A clamp post is pulled down by a coil spring that hangs below its guide block. Design the piece between the post's lower end and the spring.

The post is 7.96 mm across and carries a retaining clip. The spring stands on your piece and pushes up against the block. It is 12.5 mm outside and 10.5 mm inside, 56 mm long at rest, and goes solid at 18 mm. It pushes with 10 to 22 N. The block's shoulder above it is a ring from 8 to 13 mm across.

When the user lifts the post, it must stop after 32 mm, before the spring is damaged. The post is also swung round by hand under load, and that should feel easy. During assembly the piece passes a 16 mm hole. It runs greased, in a dry case, and 1,000 are needed a year.

The same piece can carry the spring, keep it straight and end the lift. It is a flange with a sleeve, turned from bar in one chucking.

The sleeve is 56 − 32 = 24 mm long, so it meets the block's shoulder after exactly 32 mm. The spring then still has 6 mm before it goes solid. At 10 mm outside, the sleeve fits inside the coils with 0.25 mm to spare all round and stops a long, slim spring from buckling near its foot. Its end is chamfered so that the coils slip on.

The flange is 14 mm across, wider than the spring but small enough for the 16 mm hole, and 1.5 mm thick. The bore is 8.1 mm, an easy fit on the post.

Phosphor bronze slides well on steel with a little grease, so the spring does not grip when the post is swung: 22 N × 0.15 × 5.75 mm is only 19 N mm.

CAD program (build123d, mm):

```python
"""Spring seat."""

from build123d import *

CHAMFER = 0.5
SLEEVE_D, SLEEVE_BORE, SLEEVE_L, SEAT_D, SEAT_T = 10, 8.1, 24, 14, 1.5  # the spring's seat; its sleeve guides the spring and ends the lift


def outline(corners):
    """An upright face through corners (x, z) or (x, z, radius)."""
    with BuildSketch(Plane.XZ) as face:
        with BuildLine():
            Polyline(*[c[:2] for c in corners], close=True)
        make_face()
        for x, z, r in (c for c in corners if len(c) == 3):
            fillet(face.vertices().sort_by_distance((x, z, 0))[0], r)
    return face.sketch


def turned(corners):
    """A solid of revolution about z through corners (radius, z)."""
    with BuildPart() as part:
        revolve(outline(corners), Axis.Z)
    return part.part


bore, sleeve, seat = SLEEVE_BORE / 2, SLEEVE_D / 2, SEAT_D / 2

result = turned([(bore, -SEAT_T), (seat, -SEAT_T), (seat, 0), (sleeve, 0), (sleeve, SLEEVE_L - CHAMFER), (sleeve - CHAMFER / 2, SLEEVE_L), (bore, SLEEVE_L)])
```
